Design the main tube of a pool cleaner, 30,000 a year, carrying two parallel streams of gritty, chlorinated water at 0.3 bar suction, with 0.38 bar pulses, in full sun. Measured along its axis, a rounded-square spigot 68.7 mm across fills the mouth from 67 to 89 mm, with 3.5 mm side screws at 78 mm, 19 mm either side of centre, which also clamp on a cowl that bears on the tube 37 mm out from its axis at the front screws and 37.3 mm at the rear ones; a valve cartridge stands on it up to 167 mm, a divider with 7 mm edges runs from 163 to 584.5 mm, and a 58.6 mm socket, 17 mm deep, fits the top from 587 mm. A float saddle locates in front at 166 mm; behind, a bumper screws on at 186 mm (47.5 mm out) and 557 mm (44 mm out) and holds a 69 mm round weight at 277 mm, 96 mm out, which takes 30 N side knocks, and on land the cleaner must rest on that side without harming the tube.

Sun and chlorine point to ASA, and the volume to injection moulding. The bore narrows steadily upward, about 0.6 degrees a side, so one long core draws out through the mouth. Walls are 2.5 mm, and the section blends from a rounded square round the valve to a circle at the socket.

Four ribs, 2.5 mm high, form two grooves that hold the divider's edges against the pulses. Three of them end at 91.6 mm and so stop the cartridge; the fourth runs on to the mouth, so that cartridge and spigot enter one way only. A short rib under the top shoulder baulks a divider put in crosswise.

Outside, a 2.5 mm keel cradles the weight, and its blade enters the bumper's rim to take side knocks. Bosses with 2.8 mm pilots take the bumper's screws, and a low key places the saddle. A hollow heel, 25 mm across, reaches 90 mm out for rest on land. Two ribs also run round the sides and back of the top.

CAD program (CadQuery, mm):

```python
"""Body tube."""

import math
import cadquery as cq

WALL = 2.5
DRAFT = 1
CEMENT = 0.1  # bond line
LEAN = 45
TUBE_START, TUBE_END = 67, 587
TUBE_HALF = (37, 31.8)
TUBE_CORNERS = [(TUBE_START, 9), (96, 9), (130, 12), (165, 17), (200, 21), (260, 24), (400, 27.5), (TUBE_END, TUBE_HALF[1])]
CROWN = 6  # degrees by which each side bulges at its ends
TOP_SPIGOT_R, TOP_SPIGOT_L = 29.2, 17
RIBS_AT, RIB_R, RIB_FRONT = (570, 585), 38, -25
HEEL_AT, HEEL_D, HEEL_END = 126, 25, 90
KEEL = [(33, 186), (47, 186), (47, 201.5), (82, 232), (82, 326), (70, 340), (52, 366), (33, 405)]
KEY_AT, KEY = 166, (22, 1.2, 2.5)
SCREW_L = 16
PILOT_D = 2.8
CLEAR_D = 3.9
BOSS_D = 8
TIP_ROOM = 0.8
SIDE_SCREW_AT, SIDE_SCREW_Y = 78, (-19, 19)
SIDE_PAD_X, SIDE_SEAT_X = 37, 40
HEAD_END = 89
LAND_DRAFT = 0.7
DIVIDER_END = TUBE_END - WALL
DIVIDER_EDGE = 7
BAULK_L = 25
GUIDE_H, GUIDE_T, GUIDE_DRAFT, GUIDE_START = 2.5, 1.1, 10, HEAD_END + WALL + 0.1  # the ribs' lower ends stop the valve seat
POD_AT = 277
POD_Y = 96
POD_D = 69
BLADE_W, BLADE_R, BLADE_Y = 47, 25.5, 82  # the keel's blade in the pod's rim
STRAP_W, STRAP_T = 16, 4.2
STRAP_SCREW_AT, STRAP_FOOT_Y = 557, 44
TAIL_SCREW_AT = 186
TAIL_FOOT_Y = 47.5
STRAP_SEATS = [(0, STRAP_FOOT_Y, STRAP_SCREW_AT), (0, TAIL_FOOT_Y, TAIL_SCREW_AT)]


def sin(degrees):
    return math.sin(math.radians(degrees))


def cos(degrees):
    return math.cos(math.radians(degrees))


def tan(degrees):
    return math.tan(math.radians(degrees))


def between(x, rows):
    """The value at x on straight lines through rows of (x, value)."""
    (x0, a), (x1, b) = next((pair for pair in zip(rows, rows[1:]) if x <= pair[1][0]), rows[-2:])
    return a + (b - a) * (x - x0) / (x1 - x0)


def tube_half(z):
    return between(z, [(TUBE_START, TUBE_HALF[0]), (TUBE_END, TUBE_HALF[1])])


def crowned_point(half, corner, angle):
    """The point of a crowned, rounded square whose normal lies at angle, from 0 to 90 degrees."""
    if angle > 45:
        return crowned_point(half, corner, 90 - angle)[::-1]
    k = cos(CROWN) - sin(CROWN)
    side = (half - corner * k) / (1 - k)
    if angle <= CROWN:
        return half - side * (1 - cos(angle)), side * sin(angle)
    centre = (side - corner) * sin(CROWN)
    return centre + corner * cos(angle), centre + corner * sin(angle)


def tube_section(z, inset=0.0):
    """A wire of eight arcs, symmetric in X, from nine points that run up its right side."""
    quarter = [crowned_point(tube_half(z) - inset, between(z, TUBE_CORNERS) - inset, a) for a in (0, CROWN, 45, 90 - CROWN, 90)]
    right = [(x, -y) for x, y in quarter[:0:-1]] + quarter
    ring = [*right, *[(-x, y) for x, y in right[-2:0:-1]]]
    arcs = [cq.Edge.makeThreePointArc(*(cq.Vector(*ring[(k + i) % 16], z) for i in (1, 2, 3))) for k in range(0, 16, 2)]
    return cq.Wire.assembleEdges(arcs)


def tube_form(start, end, inset=0.0):
    """The tube's outer form from start to end, or the form that lies inset inside it."""
    stations = [start, *[z for z, _ in TUBE_CORNERS[1:-1] if start < z < end], end]
    return cq.Solid.makeLoft([tube_section(z, inset) for z in stations], True)


def land_x(y):
    """How far from the middle the cowl's drafted lands meet the tube's pads, at the side screws at y, when the tube leans."""
    return SIDE_PAD_X + (y - SIDE_SCREW_Y[0]) * cos(LEAN) * tan(LAND_DRAFT)


def side_screw_plane(side, x, y):
    """A workplane at one of the four side screws, facing inward."""
    return cq.Workplane(cq.Plane((side * x, y, SIDE_SCREW_AT), (0, 0, 1), (-side, 0, 0)))


def tube_bore(start):
    """The room in the tube, from start through its top."""
    return (
        cq.Workplane("XY", origin=(0, 0, TUBE_END - WALL))
        .circle(TOP_SPIGOT_R - WALL + 0.1)
        .extrude(TOP_SPIGOT_L + WALL, taper=DRAFT)
        .union(tube_form(start, TUBE_END - WALL, WALL))
    )


def guide_rib(start, side, face):
    """One of the four ribs that run up the bore's sides to its shoulder; each pair is a groove for the divider."""
    near, far, depth = DIVIDER_EDGE / 2 + CEMENT, DIVIDER_EDGE / 2 + CEMENT + GUIDE_T, GUIDE_H + 0.5
    spread = depth * tan(GUIDE_DRAFT)

    def section(z):
        tip = tube_half(z) - WALL - GUIDE_H
        corners = [(tip + depth, near - spread), (tip, near), (tip, far), (tip + depth, far + spread)]
        return cq.Wire.makePolygon([cq.Vector(side * x, face * y, z) for x, y in corners], close=True)

    return cq.Solid.makeLoft([section(start), section(DIVIDER_END + 0.5)], True)


def pod_disc(radius):
    """A disc on the pod's axis, as thick as the keel."""
    return cq.Workplane("YZ", origin=(-WALL / 2, POD_Y, POD_AT)).circle(radius).extrude(WALL)


# Keel that cradles the pod; its blade enters the rim and takes side knocks
blade = cq.Workplane("XY").box(WALL, POD_D / 2, BLADE_W).translate((0, BLADE_Y - POD_D / 4, POD_AT))
keel = (
    cq.Workplane("YZ", origin=(-WALL / 2, 0, 0))
    .polyline(KEEL)
    .close()
    .extrude(WALL)
    .cut(pod_disc(POD_D / 2 + 0.5))
    .union(blade)
    .cut(pod_disc(BLADE_R))
)
spigot = cq.Workplane("XY", origin=(0, 0, TUBE_END)).circle(TOP_SPIGOT_R).extrude(TOP_SPIGOT_L, taper=DRAFT)
body = keel.union(tube_form(TUBE_START, TUBE_END)).union(spigot)

# Two ribs round the sides and the back
for z in RIBS_AT:
    back = cq.Workplane("XY").box(3 * RIB_R, 3 * RIB_R, RIB_R, centered=(True, False, True)).translate((0, RIB_FRONT, z))
    rib = (
        cq.Workplane("XZ")
        .polyline([(RIB_R - 8, z - 1.2), (RIB_R, z - 0.8), (RIB_R, z + 0.8), (RIB_R - 8, z + 1.2)])
        .close()
        .revolve(360, (0, 0, 0), (0, 1, 0))
        .intersect(back)
    )
    body = body.union(rib)

# Hollow heel
root = tube_half(HEEL_AT) - 1.5
heel = cq.Workplane("ZX", origin=(0, root, HEEL_AT)).circle(HEEL_D / 2).extrude(HEEL_END - root)
hollow = (
    cq.Workplane("XZ", origin=(0, HEEL_END, HEEL_AT))
    .circle(HEEL_D / 2 - WALL + 0.3)
    .extrude(HEEL_END - root - 2, taper=DRAFT)
)
body = body.union(heel).cut(hollow)

# Cross ribs under the strap's lower foot and under the pod, and a boss for each screw
for y, z in ((TAIL_FOOT_Y - 0.1, TAIL_SCREW_AT), (POD_Y - POD_D / 2 - 0.5, POD_AT)):
    width = y - tube_half(z) + 1.5
    half_rib = (
        cq.Workplane("YZ", origin=(0, y - width / 2, z))
        .rect(width, WALL)
        .extrude(STRAP_W / 2 + 1, taper=DRAFT)
    )
    body = body.union(half_rib).union(half_rib.mirror("YZ"))
for seat in STRAP_SEATS:
    boss = cq.Workplane("XZ", origin=seat).circle(BOSS_D / 2).extrude(seat[1] - tube_half(seat[2]) + 1)
    pilot = cq.Workplane("XZ", origin=seat).circle(PILOT_D / 2).extrude(SCREW_L - STRAP_T + TIP_ROOM)
    body = body.union(boss).cut(pilot)

# Key for the saddle, pads and holes for the side screws
key = cq.Workplane("XY").box(KEY[0], 2 * KEY[1], KEY[2]).translate((0, -tube_half(KEY_AT), KEY_AT))
body = body.union(key)
for side in (1, -1):
    for y in SIDE_SCREW_Y:
        pad = side_screw_plane(side, land_x(y), y).circle(BOSS_D / 2).extrude(2.2)
        hole = side_screw_plane(side, SIDE_SEAT_X, y).circle(CLEAR_D / 2).extrude(8, taper=DRAFT)
        body = body.union(pad).cut(hole)
body = body.cut(tube_bore(TUBE_START - 1))

# One guide rib runs on to the mouth, so that valve seat and head go in one way only
body = body.union(guide_rib(TUBE_START + 1, 1, 1))
for side, face in ((1, -1), (-1, 1), (-1, -1)):
    body = body.union(guide_rib(GUIDE_START, side, face))

# A short rib under the shoulder baulks a divider that is put in crosswise
spread = (BAULK_L + 0.5) * tan(DRAFT)
baulk = (
    cq.Workplane("XY", origin=(0, WALL - tube_half(DIVIDER_END) - 0.5 + GUIDE_H / 2, DIVIDER_END - BAULK_L))
    .rect(GUIDE_T, GUIDE_H)
    .workplane(offset=BAULK_L + 0.5)
    .rect(GUIDE_T + 2 * spread, GUIDE_H + 2 * spread)
    .loft(ruled=True)
)
body = body.union(baulk)

result = body
```
